- Fixes the standing pipe of a water monitor to a vehicle's steel deck.
- Datum: the pipe's axis on the deck; x to the left, y aft.
- Pipe: stainless 304, 84 mm outside, passing down through the foot and permanently joined to it.
- Deck: 96 mm opening, and M8 threads at x ±52, y ±52. A 2 mm rubber gasket with the same opening lies between.
- A 24 mm post stands on the deck at x −83, y −67.
- Recoil: 1,600 N sideways if the pressure control fails, 203 mm above the foot's underside.
- The deck joint must keep out spray.
- Quantity: 100 a year.

The recoil gives 1,600 × 0.203 = 325 N m. Two screws 104 mm from the opposite pair take 1,560 N each. From screw to pipe is 31.5 mm, so each corner bends with 49 N m; over a strip 45 mm wide and 10 mm thick that is about 65 MPa. Hence 10 mm plate.

It is 304, because it is welded to a 304 pipe and stays wet; it is passivated after welding. The outline and the 84.4 mm opening are laser-cut, which needs no tooling, and the four 9 mm holes are drilled.

The plate is 152 mm square, which covers the gasket well outside the screws. A square corner would run into the post. A 40 mm corner radius clears it by 4 mm and still leaves 13 mm of metal outside each screw hole.

The model, in FreeCAD:

```python
"""Monitor foot."""

import FreeCAD as App
import Part
from FreeCAD import Vector

CLEAR = {3: 3.4, 4: 4.5, 5: 5.5, 6: 6.6, 8: 9, 10: 11, 12: 13.5}
NECK_D = 84
FOOT_T = 10
FOOT_HALF = 76
FOOT_SCREWS = [(x, y) for x in (-52, 52) for y in (-52, 52)]
side = 2 * FOOT_HALF
corner = 40
opening = NECK_D + 0.4
screws = FOOT_SCREWS
hole = CLEAR[8]
thickness = FOOT_T

part = Part.makeBox(side, side, thickness, Vector(-side / 2, -side / 2, 0))
upright = [e for e in part.Edges if abs(e.CenterOfMass.z - thickness / 2) < 1e-6]
part = part.makeFillet(corner, upright)

part = part.cut(Part.makeCylinder(opening / 2, thickness + 2, Vector(0, 0, -1)))
for x, y in screws:
    part = part.cut(Part.makeCylinder(hole / 2, thickness + 2, Vector(x, y, -1)))

result = part
Part.show(result)
```
